The front wall of a food compartment is a thin metal liner with two windows in it, lit from the space in front, where cables also run. Steam and splashes must stay out of that space, and light must still come through.

- Windows, centred on the liner: 216 wide, from z 548 to 848 and from z 922 to 1,121 above the floor.
- The pane goes on the food's side. Shelf edges pass 5.5 behind the liner.
- A service cover on the same face starts at z 1,134.
- To the sides, stay within ±140 of the middle.
- No load but wiping.
- 150 a year.

One pane covers both windows. Two would each need their own sealed edge, and the strip between them would collect food; here it is simply bonded over.

It is clear acrylic, 2 mm thick, which with 1 mm of tape under it leaves 2.5 to the shelves. It lies flat on the liner and carries nothing, so it needs no more. The laser cuts it to 230 × 587: the windows' outer bounds plus 7 on every side, as land for the adhesive. That is a closed-cell foam tape 1 mm thick, laid without gaps, and not a hard glue: over this length acrylic grows 0.8 mm more than the aluminium liner when both warm by 30 °C, and the tape gives way to that. The top edge ends at z 1,128, so the service cover still comes off with 6 to spare.

The corners have a 4 mm radius, which a cloth passes without catching. There are no holes, since screws would give splashes a way through and cracks a place to start.

The part in FreeCAD (millimetres):

```python
"""Liner pane. Shuts the liner's windows on the food's side. Drawn flat: y as the robot's z."""

import FreeCAD as App
import Part
from FreeCAD import Vector

WINDOW_LAP = 7
LINER_WINDOWS = [(216, 922, 1121), (216, 548, 848)]
LINER_PANE_T = 2


def span(us, vs, height, radius):
    """A plate between two pairs of coordinates, with rounded corners."""
    plate = Part.makeBox(us[1] - us[0], vs[1] - vs[0], height, Vector(us[0], vs[0], 0))
    corners = [e for e in plate.Edges if e.BoundBox.ZLength > height / 2]
    return plate.makeFillet(radius, corners)


def both(half):
    return -half, half


(width, _, top), (_, bottom, _) = LINER_WINDOWS
pane = span(both(width / 2 + WINDOW_LAP), (bottom - WINDOW_LAP, top + WINDOW_LAP), LINER_PANE_T, 4)

result = pane
Part.show(result)
```
